This plate closes the underside of a pallet truck's fork leg between two rails whose inner faces are 154 mm apart; 600 are needed a year. Measured from the fork heel toward the tips, it has room from -35 to 558 mm; its underside is 14 mm up, level with the rails. Two lifting cranks turn about axes at 40 and 460 mm, 62 mm up, and their eyes swing down to 14 mm within 31 mm of those axes. The widest piece down there, the head of the cylinder's pin in the rear crank, reaches 57 mm off centre. A bar that links the cranks runs along the leg's middle and swings down to 20 mm. The end of a 42 mm cylinder dips below 19 mm height from 354 mm onward. A cylinder anchor stands on the plate from 165 to 240 mm, 39 mm off centre, and pushes along the leg with up to 12.2 kN at its pin, 56 mm up. A 10 mm plate between the rails, 73 mm up, holds the anchor's top. Hoses and cables in bundles 16 mm wide lie along both rails and are held at 25 and 440 mm by ties with 5 mm stems.

The plate has to join the rails, yet let the cranks through. I laser-cut it from 5 mm S355, which welds to the rails and the anchor and needs no folding. It runs from -25 to 550 mm. Its top face lies only 1 mm under the lowest sweep of the linking bar, so it can't be thicker, and its middle must not bulge up by that much in welding.

Two windows, 118 mm wide, run from 0 to 110 mm and from 345 to 530 mm. The second starts 9 mm before the cylinder's end dips to the plate's top face. Between them 235 mm stays solid and, with the plate over the anchor, takes the anchor's push into both rails. By the lever about a third of it, 3.8 kN, comes down here.

Beside each window an 18 mm ledge remains, enough for a 16 mm bundle, and the pin's head clears it by 2 mm. Four 5 mm holes in the middle of the ledges take the ties. They are drilled after welding. The windows' corners have a 5 mm radius, so that no sharp notch sits in a loaded plate.

CAD program (build123d, mm):

```python
"""Belly plate. The cranks swing through its windows; cables and hoses lie on the ledges beside them.

x = 0 is the leg's middle, y = 0 the fork heel, and z = 0 the plate's underside, 14 mm above the floor.
"""

from build123d import *

RAIL_T = 8
LEG_W = 170
LEG_IN = LEG_W - 2 * RAIL_T
BELLY_YS, BELLY_T, BELLY_WINDOWS, LEDGE_W = (-25, 550), 5, ((0, 110), (345, 530)), 18
STEM_HOLE = 5
CABLE_TIE_YS = (25, 440)
CUT = Mode.SUBTRACT


def both_sides(half):
    return [(-x, y) for x, y in reversed(half)] + list(half)


def holes(points, d, mode=CUT):
    with Locations(*points):
        Circle(d / 2, mode=mode)


def across_leg(ys, half=LEG_IN / 2):
    return both_sides([(half, y) for y in ys])


CABLE_TIE_HOLES = [(side * (LEG_IN - LEDGE_W) / 2, y) for side in (1, -1) for y in CABLE_TIE_YS]

with BuildPart() as plate:
    with BuildSketch():
        Polygon(*across_leg(BELLY_YS), align=None)
        for front, rear in BELLY_WINDOWS:
            with Locations((0, (front + rear) / 2)):
                RectangleRounded(LEG_IN - 2 * LEDGE_W, rear - front, 5, mode=CUT)
        holes(CABLE_TIE_HOLES, STEM_HOLE)
    extrude(amount=BELLY_T)

result = plate.part
```
